A small helicopter's petrol engine must idle with the rotor still, then take up the drive by itself near 4,000 rpm and pass 1.4 N m at 11,000 rpm; design the piece that does this. It sits on a shaft with a 6.96 mm hexagon, between a bearing's inner ring (10.5 mm across, top face at height 0) and a 12 mm clamping washer at height 10, and it grips a phenolic liner of 48.4 mm bore that reaches from height 0 to 11. The bell's floor is also at height 0 and must not be touched; 20 are needed a year.

Separate shoes with pins and springs would mean several small pieces, so I cut two shoes and their hub from one disc, 48 mm across and 8 mm thick. That leaves 0.2 mm to the liner all round. Two slots free the shoes, and each hangs on a root 1.3 mm thick at the rim, which is also its spring. The slots end in 6 mm holes, so the root has no sharp corner.

A shoe weighs about 15 g with its centre 18.7 mm out: 48 N at 4,000 rpm, which bends the root to about 375 MPa, and 360 N at 11,000. With a friction of 0.35 the pair then passes 5 to 6 N m. The take-up speed needs a test.

42CrMo4 is turned, slotted on the mill, broached to a 7 mm hexagon, then hardened and tempered as a spring. A 2 mm step underneath, 10.4 mm across, stands on the inner ring and lifts the shoes off the bell's floor.

The model, in FreeCAD:

```python
"""Clutch shoes. Two shoes in one piece with their hub: each swings out on a thin root, meets the liner at 4000 rpm and passes 6 N m at 11000."""

import math

import FreeCAD as App
import Part
from FreeCAD import Vector

SIDES = (1, -1)
CLUTCH_HEX = 7
SHOE_D = 48
SHOE_T = 8


def steps(*pairs):
    """Points of a stepped contour from (diameter, from, to) lengths."""
    return [(d / 2, z) for d, start, end in pairs for z in (start, end)]


def turned(section):
    points = [Vector(r, 0, z) for r, z in section]
    half = Part.Face(Part.makePolygon(points + points[:1]))
    return half.revolve(Vector(0, 0, 0), Vector(0, 0, 1), 360)


SHOES_SECTION = steps((10.4, 0, 2), (SHOE_D, 2, SHOE_T + 2), (CLUTCH_HEX - 0.2, SHOE_T + 2, 0))


def hexagon(flats, z0, z1):
    r = flats / 2 / math.cos(math.pi / 6)
    points = [Vector(r * math.cos(i * math.pi / 3), r * math.sin(i * math.pi / 3), z0) for i in range(6)]
    outline = Part.Face(Part.makePolygon(points + points[:1]))
    return outline.extrude(Vector(0, 0, z1 - z0))


shoes = turned(SHOES_SECTION)
for s in SIDES:
    slot = Part.makeBox(40, 4.6, SHOE_T, Vector(s * 5 - 20, s * 12.75 - 2.3, 2))
    hole = Part.makeCylinder(3, SHOE_T, Vector(-s * 15, s * 12.75, 2))
    shoes = shoes.cut(slot.fuse(hole))
shoes = shoes.cut(hexagon(CLUTCH_HEX, 0, SHOE_T + 2))

result = shoes.removeSplitter()
Part.show(result)
```
